We need a bracket on the outside of a robot's frame rail to carry the outer bearing of the drive shaft, close to the wheel.

Datum: the floor directly under the shaft, x along the rail, z up. The rail's outer face spans z 28.6 to 79.4 mm. The shaft is at z 50.8 and passes the rail through a 21 mm hole. The bearing is 28.58 mm in diameter and 6.35 mm long, plus a flange of 31.1 × 1.6 mm.

M5 threads lie behind the rail's face at (±45, 54). Two standoffs from the gearbox end level with that face at (±62, 148), each with a 7.97 mm spigot, 3 mm long, and an M5 thread.

The wheel's rim turns 15.3 mm outboard of the rail's face. The bearing carries 370 N standing and 1,100 N when the robot drops. Two a year.

The bearing must line up with the gearbox, so its seat and the two spigot holes have to be true to each other. I mill the bracket from 6.35 mm 6061-T6 plate and cut all three in one set-up; the spigot holes are reamed to 8 mm.

The bearing goes in from the rail side. Its seat is 28.57 mm, a light press, with a 1.6 mm recess for the flange. Once the bracket is bolted on, the flange is shut in between bracket and rail and the bearing cannot walk out. After its lead-in the seat keeps 4.45 mm of depth, and 1,100 N over 28.57 × 4.45 mm is only 9 MPa.

Two 5.5 mm holes take the lower screws. Button heads 2.75 mm high leave 6 mm to the rim. The upper screws pass through the 8 mm spigot holes, which a 9.5 mm head barely covers, so each gets a washer 15 mm across and 2 mm thick. The outline widens upward to reach the standoffs, and an 84 × 48 mm slot above the rail saves about 60 g while leaving 22 mm of metal on each side.

CAD program (CadQuery, mm):

```python
"""Gearbox bracket."""

import cadquery as cq

SIDES = (-1, 1)  # the two ways along x from the shaft
DEEP = 50.8
PLATE = 6.35
CLEAR = {3: 3.4, 4: 4.5, 5: 5.5, 6: 6.6}
BEARING_FLANGE_D = 31.1
FLANGE = 1.6
SEAT = 28.57  # J7: a light press that leaves the balls their play; the flange, shut in by the rail, keeps the bearing in
DOWEL_HOLE = 8
RAIL_Z = 54
RAIL_BOTTOM = RAIL_Z - DEEP / 2
WHEEL_D = 101.6
CENTRE_Z = WHEEL_D / 2
OUTPUT = (0, CENTRE_Z)
BOX_LOW, BOX_HIGH = [(s * 45, RAIL_Z) for s in SIDES], [(s * 62, 148) for s in SIDES]
BOX_CORNER = 10
BRACKET_OUTLINE, BRACKET_WINDOW = ((58, RAIL_BOTTOM), (58, 85), (72, 135), (72, 158)), ((0, 114), 84, 48)
FLANGE_SEAT = BEARING_FLANGE_D + 0.3  # the flange is shut in between bracket and rail


def make_gearbox_bracket():
    """Drawn flat: Y is the height above the floor (the brief's z), and the top face lies on the rail's outside. It carries the drive shaft's outer bearing."""
    centre, length, width = BRACKET_WINDOW
    return (
        cq.Workplane("XY")
        .polyline([*BRACKET_OUTLINE, *((-x, z) for x, z in BRACKET_OUTLINE[::-1])])
        .close()
        .extrude(PLATE)
        .edges("|Z")
        .fillet(BOX_CORNER)
        .faces(">Z")
        .workplane(origin=(0, 0, PLATE))
        .pushPoints([centre])
        .slot2D(length, width)
        .cutThruAll()
        .pushPoints(BOX_HIGH)
        .hole(DOWEL_HOLE)
        .pushPoints(BOX_LOW)
        .hole(CLEAR[5])
        .pushPoints([OUTPUT])
        .cboreHole(SEAT, FLANGE_SEAT, FLANGE)
        .pushPoints([OUTPUT])
        .cskHole(SEAT, SEAT + 2 * (FLANGE + 0.3), 90)
    )


result = make_gearbox_bracket()
```
